Inner half of the gearbox arm that carries a floor robot's left wheel. Positions are (forward, up) from the wheel's axis; depth runs outboard from the motor's mounting face.

- Pivot: 4 mm steel pin at (55, −7.5), free from depth −27 outward. The wheel drops through 26°.
- Wheel: 8 N at depth −9. Its shaft runs in an 8 × 12 × 8 bush here and in an 8 × 12 × 4 one in the cover, centred at depth 9.
- Gear pins, 2 mm: (22.8, 0) and (40.2, 0). Gear tips reach 18.6 mm from the wheel's axis.
- Motor, 24.4 mm across, at (46.5, 10.8): 6.4 boss, two M2 screws 17 apart.
- Cover: meets at depth 7, inside face at 11.5; three 2.6 screws.
- Spring: pulls 8.4 N rearward at (55, 29), depth 7.5. A switch lever inboard of that point reports full drop.
- Upper stop: 21.4 above the axis. Lower stop: meets the spring's horn at (35.7, 25.3) from the raised wheel's axis, when the wheel has dropped.
- Household dust; greased gears. 100,000 a year.

Bearings, pins and motor must keep their distances, so one ABS moulding locates them all. Floor and walls are about 2 mm thick.

The wheel overhangs its bushes. Its 8 N becomes 8 × 18 / 11.7 = 12 N on the inner one, which therefore gets a 16 mm boss that reaches 6.7 mm toward the wheel. A shoulder behind the bush stops it.

The pivot barrel runs 26.7 mm inboard. Its bore is drafted from both ends and narrowest, 4.14 mm, at depth −17, so the arm bears well away from the cover and resists tilting.

The spring's peg is 3.5 mm at the tip. As a cantilever it would see 46 N·mm, or 9 MPa at its root; its tip also enters the cover, which lowers that. A shorter peg on the other side works the switch.

The outline is a belt round wheel axis, pivot and motor, 21.4 mm in radius at the wheel to meet the upper stop. The spring's horn rises from it and ends in a radius of 3.3 mm. The 26° drop carries that end 16 mm rearward, so it meets the lower stop at 55 − 16 − 3.3 = 35.7 mm. A lip 1 mm high on the rim keeps dust from the grease.

The model, in build123d:

```python
"""Left arm case. x points forward and y up from the floor, so the wheel's axis lies at (0, 32.5); z = 0 is the robot's middle, the motor's mounting face lies at z = -120, and outboard is -z."""

import functools
import math
from build123d import *

SUB = Mode.SUBTRACT
SIDES = (1, -1)
WALL, SKIN = 2, 2.2  # inner walls, outer skins
DRAFT = 1
TALL_DRAFT = 0.6
FIT_DRAFT = 0.5
CORNER_R = WALL / 2
BOSS_D = 5.6
PILOT_D = 2
MOTOR_BOSS_D = 6.4
MOTOR_SCREW_R = 8.5
PIN_D = 2
PIN_PLAY = 0.14
THRUST_D = 4.2
WHEEL_STAGES = [(0.5, 10, 40), (0.6, 12, 46), (0.8, 12, 45)]
BUSH_OD = 12
TRACK = 222
WHEEL_D = 65
WHEEL_W = 16
ARM_X = (120, 122, 127, 131.5, 133.5)  # outside, floor, split, cover's inside, outside
ARM_PIVOT = (55, 25)
ARM_PIN_D = 4
ARM_HORN, HORN_R, HORN_PEG_D, SPRING_PEG_D = (55, 61.5), 3.3, 3, 3.7
ARM_SCREWS = [(-21.5, 41), (34, 16), (27, 51)]
HOUSING_X = (91, 136.8)


def tan(degrees):
    return math.tan(math.radians(degrees))


def polar(r, degrees, about=(0, 0)):
    return about[0] + r * math.cos(math.radians(degrees)), about[1] + r * math.sin(math.radians(degrees))


def outline(points, r=0):
    """A polygon; a corner is rounded to r, or to its own third number."""
    with BuildSketch() as sketch:
        Polygon(*[p[:2] for p in points], align=None)
        for p in points:
            if radius := (p[2] if len(p) > 2 else r):
                fillet(sketch.vertices().sort_by_distance((p[0], p[1], 0))[0], radius)
    face = sketch.face()
    return face if face.normal_at().Z > 0 else -face


def rect(x0, x1, y0, y1, r=0):
    with BuildSketch() as sketch:
        with Locations(((x0 + x1) / 2, (y0 + y1) / 2)):
            RectangleRounded(abs(x1 - x0), abs(y1 - y0), r) if r else Rectangle(abs(x1 - x0), abs(y1 - y0))
    return sketch.face()


def belted(circles, grow=0):
    """The outline of a belt round circles (x, y, r) that are listed anticlockwise."""
    circles = [(x, y, r + grow) for x, y, r in circles]
    ways = [math.degrees(math.atan2(b[1] - a[1], b[0] - a[0]) - math.acos((a[2] - b[2]) / math.dist(a[:2], b[:2]))) for a, b in zip(circles, circles[1:] + circles[:1])]
    with BuildSketch() as sketch:
        with BuildLine():
            for k, (a, b) in enumerate(zip(circles, circles[1:] + circles[:1])):
                ThreePointArc(*[polar(a[2], ways[k - 1] + f * ((ways[k] - ways[k - 1]) % 360), a) for f in (0, 0.5, 1)])
                Line(polar(a[2], ways[k], a), polar(b[2], ways[k], b))
        make_face()
    return sketch.face()


def prism(face, z0, z1, draft=DRAFT):
    """The face at z0, drawn to z1 and narrowing on the way; up to 3 mm it needs no draft."""
    face = (face if (face.normal_at().Z > 0) == (z1 > z0) else -face).moved(Pos(0, 0, z0))
    if not draft or abs(z1 - z0) <= 3:
        return Solid.extrude(face, (0, 0, z1 - z0))
    return Solid.extrude_taper(face, Vector(0, 0, z1 - z0), draft)


def block(x0, x1, y0, y1, z0, z1, r=0, draft=DRAFT):
    return prism(rect(x0, x1, y0, y1, r), z0, z1, draft)


def post(x, y, d, z0, z1, draft=DRAFT):
    """A round post or pocket, d across at its tip z1 and wider at its root z0."""
    base, length = Plane((x, y, z0), x_dir=(1, 0, 0), z_dir=(0, 0, 1 if z1 > z0 else -1)), abs(z1 - z0)
    if not draft or length <= 3:
        return Solid.make_cylinder(d / 2, length, base)
    return Solid.make_cone(d / 2 + length * tan(draft), d / 2, length, base)


def bore(x, y, d, z0, z1):
    return post(x, y, d, z0, z1, 0)


def turned(profile, x=0, y=0, seam=-90):
    """A profile of (radius, height) turned about an upright axis."""
    return Solid.revolve(Plane.XZ * outline(profile), 360, Axis.Z).moved(Pos(x, y) * Rot(0, 0, seam))


def edges_at(shape, *heights):
    """The edges that lie level at one of these heights."""
    return [edge for edge in shape.edges() if any(all(abs((edge @ k).Z - z) < 0.001 for k in (0, 0.5, 1)) for z in heights)]


def rounded(solid, z, r=CORNER_R):
    """The solid with its edges at the height z rounded."""
    return solid.fillet(r, edges_at(solid, z))


def rooted(solid, z, r=CORNER_R):
    """A wall, rib or boss that stands on, or hangs from, a face at the height z, with a fillet round its root."""
    size = solid.bounding_box()
    way = math.copysign(1, z - size.center().Z)
    face = block(size.min.X - 2 * r, size.max.X + 2 * r, size.min.Y - 2 * r, size.max.Y + 2 * r, z, z + way, draft=0)
    rim = edges_at(face, z)
    joined = face.fuse(solid).solid()
    return joined.fillet(r, [edge for edge in edges_at(joined, z) if all(edge.center() != side.center() for side in rim)]).cut(face).solid()


def pin_hole(x, y, d, mouth, bottom):
    """A hole for a steel pin, with a lead-in."""
    lead = math.copysign(0.3, bottom - mouth)
    return turned([(0, mouth), (d / 2 + 0.3, mouth), (d / 2, mouth + lead), (d / 2, bottom), (0, bottom)], x, y)


def centres(stage):
    return stage[0] * (stage[1] + stage[2]) / 2


def meshed(angle, own, other, line):
    """How a gear of `other` teeth stands when the one of `own` teeth that it meets stands at `angle`, and it lies toward `line`."""
    return line + 180 + 180 / other - (angle - line) * own / other


def train(stages, lines, output_angle=0):
    """From the output back to the motor: (distance x, distance y, angle) of each shaft."""
    shafts = [(0, 0, output_angle)]
    for stage, line in zip(stages[::-1], lines):
        shafts.append((*polar(centres(stage), line, shafts[-1]), meshed(shafts[-1][2], stage[2], stage[1], line)))
    return shafts


AXLE = (0, WHEEL_D / 2)
WHEEL_TRAIN = [(AXLE[0] + y, AXLE[1] + z, a) for y, z, a in train(WHEEL_STAGES, (0, 0, 60))]
WHEEL_MOTOR = WHEEL_TRAIN[-1][:2]
WHEEL_MOTOR_TURN = 150


def motor_holes(at, turn, z0, z1):
    return [bore(*at, MOTOR_BOSS_D + 0.1, z0, z1)] + [bore(*polar(s * MOTOR_SCREW_R, turn, at), 2.2, z0, z1) for s in SIDES]


ARM_CIRCLES = [(*AXLE, 21.4), (*ARM_PIVOT, 4.5), (*WHEEL_MOTOR, 13.5)]
ARM_LOBE_D, ARM_CORNER_R = 9, 0.8  # the corner of wall and floor clears the heads of the motor's screws


def arm_plate():
    with BuildSketch() as plate:
        add(belted(ARM_CIRCLES))
        add(belted([(ARM_HORN[0] - 1.5, 48, 5.5), (*ARM_HORN, HORN_R)]))
        with Locations(*ARM_SCREWS):
            Circle(ARM_LOBE_D / 2)
    return plate.face()


def bush_seat(at, d, mouth, bottom):
    """A press seat with a lead-in; only its last 2.5 mm are parallel. A shoulder and the gear or wheel beside it shut the bush in."""
    r, way = d / 2 - 0.04, math.copysign(1, bottom - mouth)
    grip = [(r, bottom - way * 2.5)] if abs(bottom - mouth) > 3.5 else []
    return turned([(0, mouth), (r + 0.4, mouth), (r + 0.07 * bool(grip), mouth + way * 0.4), *grip, (r, bottom), (0, bottom)], *at)


def arm_pivot_bore():
    """Drafted from both ends, it bears on the pin beside the wheel's inner face."""
    return [post(*ARM_PIVOT, ARM_PIN_D + PIN_PLAY, end, (TRACK - WHEEL_W) / 2, FIT_DRAFT) for end in (HOUSING_X[0] + WALL + 0.3, ARM_X[2])]


@functools.cache
def arm_case():
    """The inner half of the right-hand arm, with the motor's mounting face at z = 120 and outboard +z; it is mirrored below for the left."""
    outside, floor, split, ceiling, _ = ARM_X
    with BuildPart() as case:
        add(prism(arm_plate(), outside, floor))
        add([prism(belted(ARM_CIRCLES, -0.05), floor, split), prism(belted(ARM_CIRCLES, -1.2), split, split + 1)])  # wall and dust lip
        add(rounded(prism(belted(ARM_CIRCLES, -SKIN + 0.05), split + 1, floor), floor, ARM_CORNER_R), mode=SUB)
        add([rooted(post(y, z, BOSS_D + 0.6, floor, split), floor, ARM_CORNER_R) for y, z in ARM_SCREWS] + [post(*ARM_PIVOT, 7.8, floor, split)])
        add([bore(y, z, ARM_LOBE_D + 0.3, split, split + 1) for y, z in (*ARM_SCREWS, ARM_PIVOT)], mode=SUB)
        add([rooted(post(*AXLE, BUSH_OD + 4, outside, outside - 6.7), outside), rooted(post(*ARM_PIVOT, 7.4, outside, HOUSING_X[0] + WALL + 0.3, TALL_DRAFT), outside, 0.4)])
        add([post(*ARM_HORN, HORN_PEG_D, outside, outside - 4.5), post(*ARM_HORN, SPRING_PEG_D - 0.2, floor, ceiling + 1.5, TALL_DRAFT)])  # works the lift switch; carries the spring
        add([bush_seat(AXLE, BUSH_OD, outside - 6.7, outside + 1.3), turned([(0, outside), (5, outside), (4.5, floor), (0, floor)], *AXLE)], mode=SUB)
        add([*arm_pivot_bore(), *motor_holes(WHEEL_MOTOR, WHEEL_MOTOR_TURN, outside, floor)], mode=SUB)
        add([bore(*WHEEL_TRAIN[2][:2], THRUST_D, floor, floor + 0.85), bore(*WHEEL_TRAIN[1][:2], 5, outside, outside - 2.5)])
        add([pin_hole(*WHEEL_TRAIN[1][:2], PIN_D - 0.03, floor, floor - 3.3), pin_hole(*WHEEL_TRAIN[2][:2], PIN_D - 0.03, floor + 0.85, floor - 1.3)], mode=SUB)
        add([hole for y, z in ARM_SCREWS for hole in (post(y, z, PILOT_D, split, floor, FIT_DRAFT), bore(y, z, PILOT_D, outside, floor))], mode=SUB)
    return case.part


part = arm_case()
plane = Plane.XY

with BuildPart() as image:
    add(part)
    mirror(about=plane, mode=Mode.REPLACE)

result = image.part
```
